Two cross tubes of a router's stand run out past its legs on both sides, and their open ends need closing. The tube is mild steel, 76.2 mm square outside with a 1.6 wall and 3.2 outer corner radii, cut square. Its top wall has two 7 mm holes for rivet nuts, both open during welding and coating.

People brush past these ends, and a pallet truck may knock them. Nothing should catch on clothes, and no chips should get in. The closure may add up to 3 mm to the tube's length. It carries no working load but must never come loose. The whole stand is powder coated in an oven after it is put together. We need 240 a year.

The end has to stay closed through an oven and through knocks, which rules out a push-in plastic plug. I use a flat plate of S235, the same steel as the tube, and weld it on before coating.

The plate is 76.2 square with 3.2 corners, so its edge follows the tube's outside and leaves no step to catch on, once the weld, which runs all round, is ground smooth. It covers the cut end of the wall as well as the opening. At 1.9 thick it is close to the 1.6 wall, so both edges take the weld's heat alike, and it stays within the 3 mm allowed. The laser cuts the outline complete. There are no holes or bends, so the cap fits either way round and in any quarter turn. It needs no vent: the two holes in the tube's top wall let the air out as the second end is welded, and again in the oven.

The part in CadQuery (millimetres):

```python
"""Tube cap."""

import cadquery as cq

LIGHT = 1.9
TUBE, TUBE_WALL = 76.2, 1.6

w = TUBE
h = TUBE
t = LIGHT
corner = 2 * TUBE_WALL

plate = (
    cq.Workplane("XY")
    .rect(w, h)
    .extrude(t)
    .edges("|Z")
    .fillet(corner)
)

result = plate
```
